- Connects a weight bench's front leg to its crosswise foot. The foot is packed separately and fitted by the buyer with spanners.
- Datum: middle of the foot's top face, 45 mm above the floor.
- Foot: 45 mm square tube, running left to right. Two 11 mm bores cross it from front to back, 31 mm to each side of the middle and 22.5 mm below the top.
- Leg: vertical 45 mm square tube, centred above the foot and joined to this part for good.
- Load: about 3 kN down the leg. The foot must not rock on the leg.
- Both sides carry a powder coat of about 0.08 mm. Nothing may reach the floor.
- 30,000 a year.

I fold a U from 2.5 mm sheet and set it over the foot like a saddle. The leg stands on its web, so the weight passes straight into the foot, and the two M10 bolts through the flanges only have to hold the joint together.

The U is 45.5 mm wide inside. The coats use up most of the 0.5 mm of play, and the bolts close the flanges on the foot, which stops it rocking. At 92 mm long it leaves 9.5 mm of metal outside each 11 mm bolt hole. The flanges end 2.5 mm above the floor.

Progressive stamping suits 30,000 a year. I choose S235, because it bends safely on an inside radius of one thickness. The free corners are rounded to 6 mm, and a 6 mm hole in the web vents the leg during welding and coating.

The part in FreeCAD (millimetres):

```python
"""Foot channel."""

import FreeCAD as App
import Part
from FreeCAD import Vector

SQUARE = (45, 45, 1.5)
PLATE = 2.5
CORNER_R = 6
PLAY = 1  # room for two powder coats and the stock's tolerance where one piece goes into another
M10_HOLE = 11
VENT = 6
CHANNEL_L = 92
CHANNEL_H = 45
CHANNEL_PITCH = 62
CHANNEL_W = SQUARE[0] + PLAY / 2  # snug once coated, so that its bolts close it on the front foot
TOL = 1e-6


def rounded_block(width, length, height, top, radius):
    """A block centred on x and y, with its two top edges along y rounded."""
    block = Part.makeBox(width, length, height, Vector(-width / 2, -length / 2, top - height))
    edges = [
        e for e in block.Edges
        if abs(e.CenterOfMass.z - top) < TOL and abs(e.CenterOfMass.y) < TOL
    ]
    return block.makeFillet(radius, edges)


def channel(inside, height, length, corner, thickness=PLATE):
    """A stamped U along y: its web lies on z = 0 and its flanges point down."""
    inner = rounded_block(inside, length, height, 0, thickness)
    outer = rounded_block(inside + 2 * thickness, length, height, thickness, 2 * thickness)
    body = outer.cut(inner)
    bottom = thickness - height
    corners = [
        e for e in body.Edges
        if abs(e.CenterOfMass.z - bottom) < TOL and abs(e.CenterOfMass.y) > TOL
    ]
    return body.makeFillet(corner, corners)


bolt_holes = [
    Part.makeCylinder(
        M10_HOLE / 2, 2 * CHANNEL_W, Vector(-CHANNEL_W, y, -SQUARE[1] / 2), Vector(1, 0, 0)
    )
    for y in (-CHANNEL_PITCH / 2, CHANNEL_PITCH / 2)
]
vent = Part.makeCylinder(VENT / 2, 3 * PLATE, Vector(0, 0, -PLATE))

result = channel(CHANNEL_W, CHANNEL_H, CHANNEL_L, CORNER_R).cut(bolt_holes + [vent])
Part.show(result)
```
